- Seals and holds a plain-cut 6 mm tube in an oil port, with nothing but a spanner used on site.
- The port ends in a 60° cone (included angle), mouth Ø7.5, narrowing to Ø6.1. Take that mouth as datum.
- Facing it is the nut's cone, of the same angle and mouth, 3.27 mm away when the nut is finger-tight. The hole between them is Ø9.
- The nut then advances 1.25 mm, at 7 N m on an M10x1 thread, or about 3,500 N.
- Oil at 30 bar pushes the tube out with 85 N.
- Fitters may put the part in either way round.
- 40,000 a year.

Each end has to enter a cone and be wedged down onto the tube. The ring therefore has a 30° taper at both ends and is symmetrical, so it can't be fitted the wrong way.

The tips are Ø6.5. They enter a Ø7.5 mouth by (7.5 − 6.5) / 2 / tan 30° = 0.87 mm at each end, and 3.27 + 2 × 0.87 gives the length of 5 mm.

A Ø6.1 bore slides over the tube. The tips are 0.2 mm thick: thin enough to close inward, but not knife edges that would chip or burr. The Ø8 middle stays stiff and clears the Ø9 hole.

Free-cutting brass yields onto the tube and is quick to turn. The cones are cut true to the bore before the ring is parted off.

CAD program (OpenSCAD, mm):

```openscad
// Main ferrule. z = 0 is the tip in the port, 0.87 mm inside the mouth of the port's cone when the nut is finger-tight; z runs toward the nut.

$fn = 96;
eps = 0.01;

LEAD_IN = 30;  // half angle of the ferrule's tapers, and of the cones in port and nut
tube = 6;
TUBE_PLAY = 0.1;
FERRULE_L = 5;
FERRULE_WALL = 1;
FERRULE_TIP = 0.25;
SLOPE = tan(LEAD_IN);

cone = (FERRULE_WALL - FERRULE_TIP) / SLOPE;
tip = tube + 2 * FERRULE_TIP;
belly = tube + 2 * FERRULE_WALL;

// The solid of an outline of [diameter, z], turned about z.
module turned(outline) {
    rotate_extrude()
        polygon([for (p = outline) [p[0] / 2, p[1]]]);
}

difference() {
    turned([[0, 0], [tip, 0], [belly, cone], [belly, FERRULE_L - cone], [tip, FERRULE_L], [0, FERRULE_L]]);
    translate([0, 0, -eps])
        cylinder(d = tube + TUBE_PLAY, h = FERRULE_L + 2 * eps);
}
```
